This piece closes the belly of a floor robot in front of the left wheel and keeps the wheel's swinging arm in its bearings. Measured in mm from the floor under the robot's centre; x left, y rear, z up.

- Opening: y −67 to −39.3 from x 65.3 outward; as far as x 90.4 it runs back to y −23.4.
- Belly: z 11 out to radius 123, then rising 0.44 per mm; a ledge, z 24.3 to 26.3, from radius 138.5 to 145. Round the side brush's axis at (86, −87) the belly swells down to z 8; 40 mm out it is level again. Nowhere does it reach below the slope, carried on inward under z 11.
- Arm pivot at y −47.7, z 38: journals of 24.4 at x 89.6 and 6 at x 126.6, in notches open downward, rounded to 24.7 and 6.3, whose flanks lean 3.5°. They press down with 8 N at most.
- When dropped, the arm (x 109 to 125) comes down to z 21.4 at y −48 and 16.5 at y −39.5.
- Bosses with 1.75 holes: z 14.2 at (81, −63) and (72.3, −29.7), z 27.7 at (127.6, −55).

Wet grit; 60,000 a year; removable for service.

Two jobs meet here: skin and bearing cap. The skin is 3 mm of moulded ABS, but 2 mm in the ledge and 1.8 mm in the upright wall below it. It follows the belly, its swelling round the side brush, its slope and the ledge, so the seam runs flush.

Two upright tongues, 1.5 mm thick, rise into the notches. Their tops are hollowed to 24.7 and 6.3 mm, 0.15 mm off each journal, and end 5 and 1.5 mm below the pivot's axis. Pads and post are drawn 0.1 mm short of their bosses; the screws draw the cover up by as much at most, so at least 0.05 mm stays free under the journals. The tongues' flanks lean like the notches', so they guide the cover home. The 8 N goes straight down the tongues into the plate.

Three screws hold it. Two sit in 7 mm pads beside the inner journal. The third needs a taller post on the ledge, beside the outer journal, or that tongue would hang on the far end of the plate.

The inner face is bevelled where the dropped arm dips, since the sloping skin would touch it there. This leaves 1.2 mm of skin at the rear edge. The inner edge stands back 0.6 mm from the chassis and leaves room for the gate's vestige.

The part in CadQuery (millimetres):

```python
"""Left wheel cover."""

import math
import cadquery as cq

DRAFT = 0.5  # degrees, on deep moulded walls
SHUT_DRAFT = 3.5  # on edges along which the mould's halves shut on each other
GATE_ROOM = 0.6  # left free over a gate's vestige
WALL = 3
MEDIUM = 2
THIN = 1.5
SMALL_ROUND = 0.8
BODY_R, HEIGHT = 150, 73.5
BELLY, BELLY_R, SLOPE = 11, 123, 0.44  # flat underside, and the cone that rises from it
FLOOR = BELLY + WALL
SEAM_Z = 29  # chassis to top shell
NOSE_R, LEDGE_R, LEDGE_Z = 138.5, 145, 24.3  # behind the bumper
LEDGE_TOP = LEDGE_Z + MEDIUM
SMALL = dict(head=4.2, clear=2.4)
COVER_SEAT, COVER_PAD = 12.6, 14.1  # under and over the screw seats of the lower covers
FINE = 0.5
COARSE = 0.6
PINION_N = 12
WHEEL_N = 48
FINE_STEP = FINE * (PINION_N + WHEEL_N) / 2
COARSE_STEP = COARSE * (PINION_N + WHEEL_N) / 2
CAN_D = 24.4
TYRE_D = 66
AXLE_Z = TYRE_D / 2
ARM_X = 109.3
ARM_L = 2 * FINE_STEP + COARSE_STEP
ARM_TILT = 6
PIVOT_Y, PIVOT_Z = -ARM_L * math.cos(math.radians(ARM_TILT)), AXLE_Z + ARM_L * math.sin(math.radians(ARM_TILT))
TRUNNION = 6
WELL_X = (90.2, 110.2, 126)
COVER_X, COVER_Y = 65.5, (-66.8, -39.5, -23.6)
COVER_GATE_X = COVER_X - 0.2 + GATE_ROOM  # the cover's gated edge stands back from the chassis
COVER_SCREWS, COVER_EAR, EAR_SEAT = [(81, -63), (72.3, -29.7)], (127.6, -55), 26.1
BRUSH_AT = (86, -87)
DOME_R = 40
DOME_H = 3


def sin(degrees):
    return math.sin(math.radians(degrees))


def cos(degrees):
    return math.cos(math.radians(degrees))


def tan(degrees):
    return math.tan(math.radians(degrees))


def turned(*corners):
    """A profile (radius, z) revolved about the upright axis."""
    return cq.Workplane("XZ").polyline(corners).close().revolve(360, (0, 0, 0), (0, 1, 0))


def flared(diameter, top, *places):
    """Round uprights of this diameter at the top, which widen with the draft down to z = 0."""
    cone = cq.Solid.makeCone(diameter / 2 + top * tan(DRAFT), diameter / 2, top)
    return cq.Workplane("XY").pushPoints(places).eachpoint(lambda place: cone.moved(place))


def cone_z(radius, inset=0):
    return BELLY + inset * math.hypot(1, SLOPE) + (radius - BELLY_R) * SLOPE


def dome(inset):
    """A shallow swelling round the side brush that presses the bristles down."""
    radius = (DOME_R ** 2 + DOME_H ** 2) / (2 * DOME_H)
    on = lambda r: (r, BELLY - DOME_H + radius - math.sqrt((radius - inset) ** 2 - r * r))
    return (
        cq.Workplane("XZ", origin=(*BRUSH_AT, 0))
        .moveTo(*on(5))
        .threePointArc(on(DOME_R / 2), on(DOME_R + 4))
        .lineTo(DOME_R + 4, FLOOR + 3)
        .lineTo(0, FLOOR + 3)
        .lineTo(0, on(5)[1])
        .close()
        .revolve(360, (0, 0, 0), (0, 1, 0))
    )


def underbody(inset):
    """The skin of the chassis behind the bumper; set in, the room above it."""
    radius, top = NOSE_R - inset * 0.6, HEIGHT + 5
    low = BELLY - DOME_H - 1
    knee = BELLY_R + (low - cone_z(BELLY_R, inset)) / SLOPE
    dish = turned((0, low), (knee, low), (BODY_R, cone_z(BODY_R, inset)), (BODY_R, top), (0, top))
    if inset:
        nose = turned((0, 0), (radius - 0.2, 0), (radius + 0.1, LEDGE_Z), (radius + 0.1, HEIGHT), (0, HEIGHT))
    else:
        nose = turned(
            (0, 0), (radius - 0.2, 0), (radius + 0.1, LEDGE_Z), (LEDGE_R, LEDGE_Z), (LEDGE_R, LEDGE_TOP), (0, LEDGE_TOP)
        )
        nose = nose.edges(cq.selectors.RadiusNthSelector(1)).fillet(SMALL_ROUND)
    below = cq.Workplane("XY").circle(BODY_R - 10).extrude(BELLY + inset).cut(dome(inset))
    return dish.intersect(nose).cut(below)


# tongues that close the saddles, and the screws' seats
fittings = (
    cq.Workplane("XY")
    .pushPoints(COVER_SCREWS)
    .circle(7 / 2)
    .extrude(COVER_PAD)
    .union(flared(7.2, EAR_SEAT + THIN, COVER_EAR))
)
for x0, x1, journal, top in (
    (WELL_X[0] - 1.5, WELL_X[0] + 0.3, CAN_D, PIVOT_Z - 5),
    (WELL_X[2] - 0.3, WELL_X[2] + 1.5, TRUNNION, PIVOT_Z - 1.5),
):
    upper = journal / 2 / cos(SHUT_DRAFT)
    lower = upper + PIVOT_Z * tan(SHUT_DRAFT)
    flanks = (
        cq.Workplane("YZ", origin=(x0 - 1, PIVOT_Y, 0))
        .polyline([(-lower, 0), (lower, 0), (upper, PIVOT_Z), (-upper, PIVOT_Z)])
        .close()
        .extrude(x1 - x0 + 2)
    )
    spread = (top - BELLY) * tan(DRAFT)
    tongue = (
        cq.Workplane("XZ", origin=(0, PIVOT_Y, 0))
        .polyline([
            (x0 + 0.15, top),
            (x1 - 0.15, top),
            (x1 - 0.15 + spread, BELLY),
            (x0 + 0.15 - spread, BELLY),
        ])
        .close()
        .extrude(30, both=True)
        .intersect(flanks)
    )
    bearing = (
        cq.Workplane("YZ", origin=(x0 - 1, PIVOT_Y, PIVOT_Z))
        .circle((journal + 0.3) / 2)
        .extrude(x1 - x0 + 2)
    )
    fittings = fittings.union(tongue.cut(bearing))

ear_room = cq.Workplane("XY", origin=(*COVER_EAR, LEDGE_Z + 1)).circle(10 / 2).extrude(40 - LEDGE_Z - 1)
fittings = fittings.intersect(underbody(WALL / 2).union(ear_room))

cover_outline = (
    cq.Workplane("XY")
    .polyline([
        (COVER_X, COVER_Y[0]),
        (160, COVER_Y[0]),
        (160, COVER_Y[1]),
        (WELL_X[0], COVER_Y[1]),
        (WELL_X[0], COVER_Y[2]),
        (COVER_X, COVER_Y[2]),
    ])
    .close()
    .extrude(SEAM_Z)
    .edges("|Z and <X and <Y")
    .fillet(6)
    .edges("|Z and <X and >Y")
    .fillet(8)
)
gate_side = cq.Workplane("XY").box(COVER_GATE_X, 2 * BODY_R, SEAM_Z, centered=(False, True, False))

# room for the dropped arm
arm_room = (
    cq.Workplane("YZ", origin=(ARM_X, 0, 0))
    .polyline([(COVER_Y[1] + 1, 15.3), (COVER_Y[1] + 1, 21), (COVER_Y[1] - 8.5, 21)])
    .close()
    .extrude(WELL_X[2] - 1 - ARM_X)
)
screw_holes = (
    cq.Workplane("XY")
    .pushPoints([*COVER_SCREWS, COVER_EAR])
    .circle(SMALL["clear"] / 2)
    .extrude(SEAM_Z)
)

result = (
    underbody(0)
    .intersect(cover_outline)
    .cut(underbody(WALL))
    .cut(gate_side)
    .union(fittings)
    .cut(arm_room)
    .cut(flared(SMALL["head"] + 0.8, COVER_SEAT, *COVER_SCREWS))
    .cut(flared(SMALL["head"] + 0.5, EAR_SEAT, COVER_EAR))
    .cut(screw_holes)
)
```
